A tracked mower needs 800 of these beams a year, one inside each rubber track, the same for left and right. The beam carries three 160 mm wheels with 24 mm rims on 20 mm axles. The datum is the middle axle, which is fixed by an M10 bolt at each end; the other two lie 304 mm ahead and behind and must slide 20 mm each way. Hubs with spacers are 76 mm wide.

The frame's shelf is welded on top, 38 mm above the axles. Lugs for the tension screws are welded to the sides 200 mm from the middle, and a guard is held by two M6 bolts, 23.5 mm outboard of the centreline and 138 and 238 mm behind the middle. The track's guide horns reach 26 mm either side of the centreline and pass round the end wheels at a radius of 60 mm. One end wheel may take 1,670 N upward and 480 N sideways, in mud and stones.

An inverted channel holds each axle at both ends and sheds mud downward. I cut it from 4 mm S235 by laser and fold it to 85 mm outside, which leaves 77 mm for the 76 mm hubs. The wheels stand higher than the top, so they pass through 30 mm slots, 3 mm clear of the rim on each side.

The end axles slide in 20.4 mm slots that are open at the ends, so a wheel goes in complete with its bearings. The walls are 684 mm long to guide the axle over its full travel, but the top is only 644 mm. With a wheel drawn in, the top's corner is then 54 mm from the axle and the horns clear it by 6 mm; at full length it would be 69 mm away and they would hit.

With the wheel fully out, the axle is only 2 mm beyond the top's end, so the upward load hardly bends the forks. The guard holes are mirrored about the centreline, so that one beam fits both sides.

CAD program (OpenSCAD, mm):

```openscad
/* Track beam. An inverted channel round the middle roller's axle. The idlers slide into its forked ends. */

$fn = 96;
eps = 0.01;

SIDES = [-1, 1];
CLEAR_6 = 6.6;  // clearance holes, ISO 273 medium
CLEAR_10 = 11;
PLATE = 4;
WHEEL_D = 160;
BEAM_Y = -3;  // middle roller
IDLER_Y = 304;  // idlers to either side of it
BEAM_W = 85;
BEAM_L = 684;
BEAM_UP = 38;
BEAM_DOWN = 32;
WHEEL_SLOT = 30;
BEAM_TOP_L = 644;
AXLE_D = 20;
TENSION_TRAVEL = 20;
GUARD_BOLT_X = 23.5;
GUARD_BOLT_Y = [135, 235];
FORK_R = 18;  // lower corners of the forked ends

x = BEAM_W / 2 - 2 * PLATE;
y = BEAM_L / 2;
under = BEAM_UP - PLATE;

// A slot along x, with its length measured between the centres of its ends.
module slot(length, width) {
    hull()
        for (s = SIDES)
            translate([s * length / 2, 0])
                circle(d = width);
}

// A filled channel section, with upper corners of radius r.
module arch(r, bottom) {
    hull() {
        for (s = SIDES)
            translate([s * x, under - PLATE])
                circle(r);
        translate([-x - r, bottom])
            square([2 * (x + r), under - PLATE - bottom]);
    }
}

// The bent sheet: the top and both legs.
module channel() {
    rotate([90, 0, 0])
        linear_extrude(BEAM_TOP_L, center = true)
            difference() {
                arch(2 * PLATE, -BEAM_DOWN);
                arch(PLATE, -BEAM_DOWN - 1);
            }
}

// The legs run on past the top to form the forks.
module forks() {
    for (s = SIDES)
        translate([s * (BEAM_W - PLATE) / 2, 0, 0])
            rotate([90, 0, 90])
                linear_extrude(PLATE, center = true)
                    hull() {
                        for (e = SIDES)
                            translate([e * (y - FORK_R), FORK_R - BEAM_DOWN])
                                circle(FORK_R);
                        translate([-y, 0])
                            square([2 * y, under - 1.5 * PLATE]);
                    }
}

// Wheel slots and guard bolt holes.
module top_cuts() {
    translate([0, 0, under - eps])
        linear_extrude(PLATE + 2 * eps) {
            rotate(90)
                slot(WHEEL_D + 10 - WHEEL_SLOT, WHEEL_SLOT);
            for (s = SIDES)
                translate([0, s * IDLER_Y])
                    rotate(90)
                        slot(WHEEL_D + 2 * TENSION_TRAVEL - WHEEL_SLOT, WHEEL_SLOT);
            for (s = SIDES, hole_y = GUARD_BOLT_Y)
                translate([s * GUARD_BOLT_X, hole_y - BEAM_Y])
                    circle(d = CLEAR_6);
        }
}

// The middle roller's axle hole and the idlers' open slots.
module axle_cuts() {
    rotate([90, 0, 90])
        linear_extrude(2 * BEAM_W, center = true) {
            circle(d = CLEAR_10);
            for (s = SIDES)
                translate([s * y, 0])
                    slot(2 * (y - IDLER_Y + TENSION_TRAVEL), AXLE_D + 0.4);
        }
}

difference() {
    union() {
        channel();
        forks();
    }
    top_cuts();
    axle_cuts();
}
```
